Four of these carry a 29 g radio-controlled car on desks and hard floors. Two of them also drive it.

- Rim, measured from its inner face: Ø8.2 mm up to 3 mm, then a lip of Ø8.8 mm up to 3.9 mm. Rims are moulded, so their diameter varies a little.
- The axle's centre runs 6 mm above the ground.
- The wheel arch has a radius of 7.3 mm about the axle at the rear and 7.9 mm at the front, where the wheel also steers 28° either way and rises 0.6 mm on its spring. The chassis comes within 0.3 mm of the rim's inner face.
- Load: 0.07 N a wheel at rest. A driven wheel must pass on 0.35 N·mm without turning on its rim.
- It is fitted by hand, must stay on in a 900 mm drop, and must come off for replacement.
- 400,000 are needed a year.

Grip on a smooth desk and fitting by hand both ask for a soft, stretchy ring, so I choose silicone, compression moulded. It needs no glue. The bore is moulded at 7.8 mm and stretches by 5% onto the 8.2 mm rim, which leaves grip when a rim comes out small.

From 3 mm outward the bore steps to 8.6 mm, where it stretches over the 8.8 mm lip. The step bears against the lip and keeps the tyre from walking off outward.

The outside is moulded at 12 mm, to suit an axle 6 mm above the ground. Stretching adds about 0.1 mm to the radius, and the rear arch still has more than 1 mm to spare. So has the front arch over a wheel that points straight ahead with its spring bottomed (7.9 - 0.6 - 6.1 = 1.2 mm), but at full lock as well the stretched tyre's shoulder clears its edge by only about 0.2 mm. The tyre is 4 mm wide, so it just covers the 3.9 mm rim. Both shoulders are rounded to 0.9 mm.

CAD program (CadQuery, mm):

```python
"""Tyre."""

import cadquery as cq

TYRE_D = 12
TYRE_W = 4
TYRE_SHOULDER = 0.9
RIM_LIP_Z = 3
TYRE_BORE, TYRE_LIP_BORE = 7.8, 8.6  # as moulded; it stretches onto the rim

tyre = (
    cq.Workplane("XY")
    .circle(TYRE_D / 2)
    .extrude(TYRE_W)
    .faces("<Z or >Z")
    .edges()
    .fillet(TYRE_SHOULDER)
    .cut(cq.Workplane("XY").circle(TYRE_BORE / 2).extrude(TYRE_W))
    .cut(
        cq.Workplane("XY", origin=(0, 0, RIM_LIP_Z))
        .circle(TYRE_LIP_BORE / 2)
        .extrude(TYRE_W - RIM_LIP_Z)
    )
)

result = tyre
```
